An encoder rides on the rear end of a motor shaft, and something must stop its body turning without straining its small bearings. In one plane across the shaft axis, the motor offers two M3 threads at x = ±24 mm, on raised bosses 7.2 mm across at the face, and the encoder two M2.5 threads at y = ±13.5 mm, on pads 6 mm across that face the motor. A 9 mm shaft turns through the middle at 6,000 rpm. Run-out and play shift the encoder sideways by 0.03 mm every turn, and heat moves it about 0.1 mm along the axis. The force on it should stay near 5 N. The room round the plane is 60 mm across, and 10,000 motors are built each year.

The piece has to be stiff in twist and soft in every other direction. A flat plate does both if its fixing eyes hang on thin leaves in its own plane. It is stamped from 0.3 mm hard 301 strip, a spring steel, since the leaves flex 100 times a second.

Slots 1 mm wide free each eye and leave a leaf 0.7 mm wide on either side of it. The two motor eyes move along x and the two encoder eyes along y, so together they allow any sideways shift. I estimate 125 and 55 N/mm, so 0.03 mm costs at most 4 N. Twist pulls the leaves lengthwise, where they are stiff. Along the axis the thin strip simply bends.

Roots are rounded at 0.4 mm against fatigue. The 11 mm centre hole clears the shaft by 1 mm all round.

The model, in CadQuery:

```python
"""Torque arm. A stiff plate hung on two crossed pairs of leaves. Run-out and growth bend the leaves; twist only stretches them.
Sideways it gives at 125 and 55 N/mm, so 0.03 of run-out and play is 4 N on the encoder and 160 MPa in the leaves; in twist it holds 1400 Nm/rad."""

import cadquery as cq

ARM_SCREW_R = 24
M3_HOLE_D = 3.4
ENCODER_SCREW_R = 13.5
ARM_T, ARM_BORE, ARM_EYES = 0.3, 11, (7, 6)  # the eyes on the housing's bosses, and on the encoder's pads
ARM_LEAF, ARM_SLOT, ARM_ROOT_R, ARM_SPANS = 0.7, 1, 0.4, (11.8, 14)  # the leaves and their slots, and how far these reach from each eye
M25_HOLE_D = 2.9


def arm_outline():
    """A rectangle whose sides run through the four eyes."""
    plate = (
        cq.Workplane("XY")
        .rect(2 * ARM_SCREW_R + ARM_LEAF, 2 * ENCODER_SCREW_R + ARM_LEAF)
        .extrude(ARM_T)
        .edges("|Z")
        .fillet(1)
    )
    for r, d, turn in zip((ARM_SCREW_R, ENCODER_SCREW_R), ARM_EYES, (0, 90)):
        plate = plate.union(cq.Workplane("XY").polarArray(r, turn, 360, 2).circle(d / 2).extrude(ARM_T))
    return (
        plate.edges("|Z")
        .filter(lambda e: 1 < abs(e.Center().x) < ARM_EYES[1] or 1 < abs(e.Center().y) < ARM_EYES[0])
        .fillet(ARM_ROOT_R)
    )


def arm_slot(r, eye, span):
    """Frees the eye at (0, r) and its two leaves from the plate in the middle."""
    edge = r - ARM_LEAF / 2
    above = cq.Workplane("XY").center(0, edge + eye / 2).rect(2 * span, eye).extrude(ARM_T)
    leaves = cq.Workplane("XY").center(0, edge - ARM_SLOT / 2).slot2D(2 * span, ARM_SLOT).extrude(ARM_T)
    return (
        cq.Workplane("XY")
        .center(0, r)
        .circle(eye / 2 + ARM_SLOT)
        .extrude(ARM_T)
        .cut(above)
        .union(leaves)
        .cut(cq.Workplane("XY").center(0, r).circle(eye / 2).extrude(ARM_T))
        .edges("|Z")
        .filter(lambda e: 1 < abs(e.Center().x) < eye)
        .fillet(ARM_ROOT_R)
    )


ARM_SLOTS = [(turn + half, *sizes) for turn, *sizes in zip((90, 0), (ARM_SCREW_R, ENCODER_SCREW_R), ARM_EYES, ARM_SPANS) for half in (0, 180)]

arm = arm_outline()
for turn, *sizes in ARM_SLOTS:
    arm = arm.cut(arm_slot(*sizes).rotate((0, 0, 0), (0, 0, 1), turn))

arm = (
    arm.cut(cq.Workplane("XY").circle(ARM_BORE / 2).extrude(ARM_T))
    .cut(cq.Workplane("XY").polarArray(ARM_SCREW_R, 0, 360, 2).circle(M3_HOLE_D / 2).extrude(ARM_T))
    .cut(cq.Workplane("XY").polarArray(ENCODER_SCREW_R, 90, 360, 2).circle(M25_HOLE_D / 2).extrude(ARM_T))
)

result = arm
```
